- One of two pivots that hang a robot's wrist in its fork. It also anchors the cup of the pitch gear.
- Datum: outer face of the fork's cheek; depths run toward the wrist.
- Cheek: 5 mm thick, bore Ø33, four M3 threads on Ø43 at 30° to either side of upright and of straight down.
- Wrist bearing: 25 × 32 × 4, inner ring from 6 to 10 mm.
- Gear cup: boss Ø17.5 with its face at 10.5 mm, bore Ø7, six M2 screws on Ø12.5 and two 2.5 mm pins on the same circle.
- Input shaft through the middle: Ø5.5, in a bearing 5 × 10 × 4 from 1.4 to 5.4 mm, which takes the gear's thrust both ways: outward while the motor drives, toward the wrist while the load drives the gear.
- Pulley Ø22, sunk to 1 mm depth; its belt runs off horizontally to the rear.
- Outside the cheek 7 mm are free.
- Torque from the cup: 20 N m when the brake slips.
- 120 a year.

Cheek bore, wrist bearing and gear cup all have to share one axis, so their three seats are turned in one chucking: a Ø33 pilot, a Ø25 journal, and a spigot of 6.99 mm for the cup's bore. C45 bar suits the press fit and the small threads.

Six M2 screws cannot be trusted with 20 N m at so small a radius. Two hardened pins take it, with 20 / (2 × 0.00625) = 1600 N each, in reamed holes 3.5 mm deep.

The input bearing goes in from outside, into a bonded seat with a shoulder at 5.4 mm. The shoulder bears the thrust toward the wrist. The thrust outward is left to the bond: a few dozen newtons on π × 10 × 4 = 126 mm², well under 1 MPa. Beyond it the bore narrows to 5.8 mm, just clear of the shaft.

A Ø52 flange, 3 mm thick, would stand in the belt's way. A slot 24 mm wide runs right across it, down to 1.4 mm below the cheek's face. The two flange pieces that remain hold two M3 screws each.

CAD program (CadQuery, mm):

```python
"""Drive trunnion."""

import math
import cadquery as cq

PLAY = 0.04
JOURNAL = 0.006
LEAD = 0.5
SNUG = 0.02
PITCH = {2: 0.4}
CLEAR = {3: 3.4}
POINT = math.tan(math.radians(31))  # a drill's point over its radius
REAMED = 0.02
B6705_BORE, B6705_OD, B6705_WIDTH = 25, 32, 4
MR105_BORE, MR105_OD, MR105_WIDTH = 5, 10, 4
CUP_BOSS, CUP_BOSS_T, CUP_BOSS_PCD = 17.5, 2.5, 12.5
CUP_BORE, CUP_SPIGOT_LENGTH, CUP_FIT = 7, 2.2, 0.01
CUP_PIN, CUP_PIN_LENGTH = 2.5, 6
PULLEY_D = 22
CHEEK_IN = 21
CHEEK_OUT = 26
TRUNNION_D = 52
TRUNNION_T = 3
TRUNNION_PCD = 43
DRIVE_PILOT = 33
SPIGOT_BORE = 5.8
WRIST_HALF = 20
PITCH_BOSS_X = -15.5


def polar(r, angle):
    return r * math.cos(math.radians(angle)), r * math.sin(math.radians(angle))


def circle_of(pcd, count, start=0):
    return [polar(pcd / 2, start + 360 * k / count) for k in range(count)]


def turned(profile):
    """Revolves an outline (r, z) about the Z axis."""
    return cq.Workplane("XZ").polyline(profile).close().revolve(360, (0, 0, 0), (0, 1, 0))


def blind_holes(z, points, d, depth, pilot_d, pilot_depth):
    """Finished holes down from z, each with its deeper pilot and the drill's point."""
    r = pilot_d / 2
    cutter = turned([(0, 0), (d / 2, 0), (d / 2, -depth), (r, -depth), (r, -pilot_depth), (0, -pilot_depth - r * POINT)]).val()
    return (
        cq.Workplane("XY", origin=(0, 0, z))
        .pushPoints(points)
        .eachpoint(lambda loc: cutter.moved(loc), useLocalCoordinates=True)
    )


def inner_land(bore, od):
    """Diameter of a shoulder that touches only the inner ring."""
    return bore + 0.3 * (od - bore)


def outer_land(bore, od):
    return od - 0.3 * (od - bore)


TRUNNION_POINTS = [polar(TRUNNION_PCD / 2, a) for a in (60, 120, 240, 300)]
CHEEK_T = CHEEK_OUT - CHEEK_IN
BELT_WAY, BELT_FLOOR = PULLEY_D + 2, 1.4  # across the drive trunnion, from the cheek's outer face
BOSS_POINTS = circle_of(CUP_BOSS_PCD, 6)
BOSS_PINS = circle_of(CUP_BOSS_PCD, 2, 90)
CUP_SPIGOT = (CUP_BORE - CUP_FIT) / 2
CUP_PIN_DEPTH = CUP_PIN_LENGTH - CUP_BOSS_T
DRIVE_NOSE, DRIVE_FOOT, TRUNNION_LAND, INPUT_SHOULDER = CHEEK_OUT + PITCH_BOSS_X, CHEEK_OUT - WRIST_HALF, CHEEK_T + 0.4, BELT_FLOOR + MR105_WIDTH
INPUT_SEAT, WRIST_JOURNAL = MR105_OD + SNUG, (B6705_BORE + JOURNAL) / 2  # the input's bearing is bonded in, and takes the wave generator's thrust
PILOT_R = (DRIVE_PILOT - PLAY) / 2
WRIST_LAND_R = inner_land(B6705_BORE, B6705_OD) / 2
INPUT_LAND_R = outer_land(MR105_BORE, MR105_OD) / 2
WRIST_END = DRIVE_FOOT + B6705_WIDTH
SPIGOT_END = DRIVE_NOSE + CUP_SPIGOT_LENGTH
DRIVE_TRUNNION_PROFILE = [
    (TRUNNION_D / 2 - 0.3, -TRUNNION_T), (TRUNNION_D / 2, -TRUNNION_T + 0.3), (TRUNNION_D / 2, 0),
    (PILOT_R, 0), (PILOT_R, TRUNNION_LAND - LEAD), (PILOT_R - LEAD, TRUNNION_LAND), (WRIST_LAND_R, TRUNNION_LAND),
    (WRIST_LAND_R, DRIVE_FOOT), (WRIST_JOURNAL, DRIVE_FOOT), (WRIST_JOURNAL, WRIST_END - 0.3), (WRIST_JOURNAL - 0.3, WRIST_END),
    (CUP_BOSS / 2, DRIVE_NOSE - 0.5), (CUP_BOSS / 2, DRIVE_NOSE),
    (CUP_SPIGOT, DRIVE_NOSE), (CUP_SPIGOT, SPIGOT_END - 0.2), (CUP_SPIGOT - 0.2, SPIGOT_END), (SPIGOT_BORE / 2, SPIGOT_END),
    (SPIGOT_BORE / 2, INPUT_SHOULDER + 0.8), (INPUT_LAND_R, INPUT_SHOULDER + 0.8), (INPUT_LAND_R, INPUT_SHOULDER),
    (INPUT_SEAT / 2, INPUT_SHOULDER), (INPUT_SEAT / 2, -TRUNNION_T)]

TRUNNION_HOLES = cq.Workplane("XY").pushPoints(TRUNNION_POINTS).circle(CLEAR[3] / 2).extrude(-TRUNNION_T)
BOSS_TAPS = blind_holes(DRIVE_NOSE, BOSS_POINTS, 2, 4.2, 2 - PITCH[2], 4.2 + 2 * PITCH[2])
PIN_HOLES = blind_holes(DRIVE_NOSE, BOSS_PINS, CUP_PIN - REAMED, CUP_PIN_DEPTH, CUP_PIN - 0.2, CUP_PIN_DEPTH + 0.8)
BELT_SLOT = cq.Workplane("XY", origin=(0, 0, BELT_FLOOR)).rect(2 * TRUNNION_D, BELT_WAY).extrude(-2 * TRUNNION_T)

result = (
    turned(DRIVE_TRUNNION_PROFILE)
    .cut(TRUNNION_HOLES)
    .cut(BOSS_TAPS)
    .cut(PIN_HOLES)
    .cut(BELT_SLOT)
)
```
